Design the piece that holds a 35 mm motor at the right distance for its toothed belt, inside a robot's chest. From the motor's axis, the motor offers a 15 mm centring collar and four M3 threads on a 26 mm circle, at 45° to the belt; two M4 screws in fixed posts stand 23 mm either side on a line square to the belt, with their 7 mm heads on the motor's side, and the belt needs about 2 mm of adjustment each way. The motor weighs 0.42 kg, is 96 mm long and hangs from this piece alone, its peak torque is 0.2 N m on a pulley of 9.5 mm pitch radius, and 40 are needed a year.

Everything here lies in one plane, so a flat laser-cut plate is enough, with no bend and no machining. The loads are small: the belt pulls 0.2 / 0.0095 = 21 N beyond its pretension, and the overhanging motor adds about 0.42 × 9.81 × 0.048 = 0.2 N m. Aluminium sheet of 3 mm carries that easily.

The two outer holes are slots, 9 mm long and 4.5 mm wide, that run along the belt. They let the plate slide about 2.5 mm either way before the M4 screws clamp it. The screw heads clear the motor's body by 2 mm.

A 15.2 mm hole centres the motor's collar, with four 3.4 mm holes round it. The outline is 36 × 58 mm with 10 mm corners: just wider than the motor, and 6 mm past each slot's centre, so the heads bear fully.

The model, in FreeCAD:

```python
"""Motor plate. The slots run along the belt, which they tension."""

import math
import FreeCAD as App
import Part
from FreeCAD import Vector

CLEARANCE = {2: 2.4, 2.5: 2.9, 3: 3.4, 4: 4.5, 5: 5.5, 6: 6.6, 8: 9, 10: 11}


def polar(radius, angle):
    return radius * math.cos(math.radians(angle)), radius * math.sin(math.radians(angle))


def bolt_circle(diameter, count, start=0):
    return [polar(diameter / 2, start + 360 * k / count) for k in range(count)]


def slot(length, width, height, x, y):
    """A slot along x, centred on (x, y), with its overall length."""
    r = width / 2
    c = length / 2 - r
    a = Vector(x - c, y - r, 0)
    b = Vector(x + c, y - r, 0)
    d = Vector(x + c, y + r, 0)
    e = Vector(x - c, y + r, 0)
    wire = Part.Wire([
        Part.LineSegment(a, b).toShape(),
        Part.Arc(b, Vector(x + length / 2, y, 0), d).toShape(),
        Part.LineSegment(d, e).toShape(),
        Part.Arc(e, Vector(x - length / 2, y, 0), a).toShape(),
    ])
    return Part.Face(wire).extrude(Vector(0, 0, height))


MOTOR_PLATE_T = 3
SPACER_REACH = 23
SWING_MOTOR_BOLTS = bolt_circle(26, 4, 45)

width = 36
length = 2 * SPACER_REACH + 12
plate = Part.makeBox(width, length, MOTOR_PLATE_T, Vector(-width / 2, -length / 2, 0))
corners = [e for e in plate.Edges if abs(e.BoundBox.ZLength - MOTOR_PLATE_T) < 0.01]
plate = plate.makeFillet(10, corners)

cutters = [Part.makeCylinder(7.6, MOTOR_PLATE_T)]
for y in (SPACER_REACH, -SPACER_REACH):
    cutters.append(slot(9, CLEARANCE[4], MOTOR_PLATE_T, 0, y))
for x, y in SWING_MOTOR_BOLTS:
    cutters.append(Part.makeCylinder(CLEARANCE[3] / 2, MOTOR_PLATE_T, Vector(x, y, 0)))
plate = plate.cut(cutters)

result = plate
Part.show(result)
```
